- Datum: x = 0 at the bay's middle, y = 0 at its front face, z = 0 at the room's floor.
- The bin carries two circuit boards and their cables, under 5 kg, and slides out by 330 mm.
- Bay: 990 wide, from z = 55 to 402.
- Slides 12.7 thick on both side walls, y = 20 to 470, axis at z = 180; their runners take M4 screws at y = 55 and 435.
- The drawer's face, 1.5 thick, is screwed on from the front with M4: x = ±467 at z = 155, 235 and 315; x = 0, ±228 and ±456 at z = 114.
- Control pods reach in through the face to y = 111.
- Boards of 120 × 90 sit on snap tracks, each with two pegs for 4.8 holes, 80 apart.
- Slack cable looms come in from behind and must move without chafing.
- Hidden and dry; 24 a year.

Nobody sees the bin, so galvanised sheet needs no paint. At 2 mm it gives the M4 face screws almost three turns.

The width follows from the slides: 990 - 2 × 12.7 = 964.6 mm. One blank is folded into a floor at z = 98 and two sides up to 345. There is no rear wall, because the cables enter there. The floor's rear edge is folded down by 25 mm, so they slide over a rounded bend instead of a cut edge.

In front, a 26 mm lip takes the lower row of screws, and an ear on each side takes the upper three.

The boards stand side by side at x = ±80, centred on y = 280. They begin at y = 235, well behind the pods. Four pairs of slots in the floor take cable ties, so that a moving loom pulls on the sheet and not on a plug. The runner holes are 4.5 mm.

The part in CadQuery (millimetres):

```python
"""Drawer bin."""

import cadquery as cq


def about(middle, size):
    return (middle - size / 2, middle + size / 2)


def span(start, size):
    return tuple(sorted((start, start + size)))


def grid(us, vs):
    return [(u, v) for u in us for v in vs]


def spread(count, pitch, middle=0):
    return [middle + (k - (count - 1) / 2) * pitch for k in range(count)]


POST = 50
RAIL = 40
SKIN = 1.5
SHEET = 2
SUPPORT_HOLE = 4.8
CLEARANCE = {3: 3.4, 4: 4.5, 5: 5.5, 6: 6.6, 8: 9, 10: 11}
STATION_L = 2500
NARROW_BAY = 150
MIDDLE = STATION_L / 2
CENTRE_X = about(MIDDLE, RAIL)
MULLION_X = [span(POST + NARROW_BAY, RAIL), CENTRE_X, span(STATION_L - POST - NARROW_BAY, -RAIL)]
DRAWER_BAY = CENTRE_X[0] - MULLION_X[0][1]
SLIDE_T, SLIDE_Y, SLIDE_Z = 12.7, (20, 470), 180
BIN_W, BIN_D, BIN_Z = DRAWER_BAY - 2 * SLIDE_T, 470, (98, 345)
DRAWER_SCREW_D, DRAWER_SCREW_L = 4, 8
DRAWER_SCREWS = grid(spread(2, 934), spread(3, 80, 235)) + grid(spread(5, 228), [114])
RUNNER_SCREWS = grid(spread(2, 380, sum(SLIDE_Y) / 2), [SLIDE_Z])
LOADER_BOARD_X = spread(2, 160)
LOADER_BOARD_Y = 280
LOADER_HOLDER_PEGS = grid(spread(2, 80), [0])
TIE_SPAN = 12
TRUNK_TIE, LOOM_TIE, POD_TIES = (-135, BIN_D - 18), (135, BIN_D - 42), grid(spread(2, 320), [185])  # on a drawer's floor


def folded(*corners):
    """The section of a folded sheet, from corners (u, v, radius); a radius of 0 leaves the corner sharp."""
    points = [(u, v) for u, v, _ in corners]
    section = cq.Sketch().polygon(points + points[:1])
    for u, v, radius in corners:
        if radius:
            section = section.vertices(cq.selectors.NearestToPointSelector((u, v, 0))).fillet(radius).reset()
    return section


def make_drawer_bin():
    x, (low, high) = BIN_W / 2, BIN_Z
    inside, outside = SHEET, 2 * SHEET

    tray = folded(
        (-x, high, 0), (-x, low, outside), (x, low, outside), (x, high, 0),
        (x - SHEET, high, 0), (x - SHEET, low + SHEET, inside),
        (-x + SHEET, low + SHEET, inside), (-x + SHEET, high, 0),
    )
    part = cq.Workplane("XZ", origin=(0, BIN_D - 6, 0)).placeSketch(tray).extrude(BIN_D - 12 - SKIN)

    # cables slide over the rear fold
    floor = folded(
        (SKIN, low + 26, 0), (SKIN, low, outside), (BIN_D, low, inside), (BIN_D, low - 25, 0),
        (BIN_D + SHEET, low - 25, 0), (BIN_D + SHEET, low + SHEET, outside),
        (SKIN + SHEET, low + SHEET, inside), (SKIN + SHEET, low + 26, 0),
    )
    part = part.union(cq.Workplane("YZ", origin=(-x + 6, 0, 0)).placeSketch(floor).extrude(BIN_W - 12))

    section = folded(
        (x - 26, SKIN, 0), (x, SKIN, outside), (x, 30, 0),
        (x - SHEET, 30, 0), (x - SHEET, SKIN + SHEET, inside), (x - 26, SKIN + SHEET, 0),
    )
    ear = cq.Workplane("XY", origin=(0, 0, low + 32)).placeSketch(section).extrude(high - low - 32)
    part = part.union(ear).union(ear.mirror("YZ"))

    drawer_holes = (
        cq.Workplane("XZ")
        .pushPoints(DRAWER_SCREWS)
        .circle(DRAWER_SCREW_D / 2)
        .extrude(-(DRAWER_SCREW_L + DRAWER_SCREW_D / 2))
    )
    runner_holes = (
        cq.Workplane("YZ", origin=(-x - 1, 0, 0))
        .pushPoints(RUNNER_SCREWS)
        .circle(CLEARANCE[4] / 2)
        .extrude(BIN_W + 2)
    )
    support_holes = (
        cq.Workplane("XY", origin=(0, 0, low - 1))
        .pushPoints([(board + u, LOADER_BOARD_Y + v) for board in LOADER_BOARD_X for u, v in LOADER_HOLDER_PEGS])
        .circle(SUPPORT_HOLE / 2)
        .extrude(SHEET + 2)
    )
    # Two slots for a tie round a bundle that runs along x.
    tie_slots = (
        cq.Workplane("XY", origin=(0, 0, low - 1))
        .pushPoints([(u, v + dv) for u, v in (TRUNK_TIE, LOOM_TIE, *POD_TIES) for dv in spread(2, TIE_SPAN)])
        .rect(6, 2.5)
        .extrude(SHEET + 2)
    )
    return part.cut(drawer_holes).cut(runner_holes).cut(support_holes).cut(tie_slots)


result = make_drawer_bin()
```
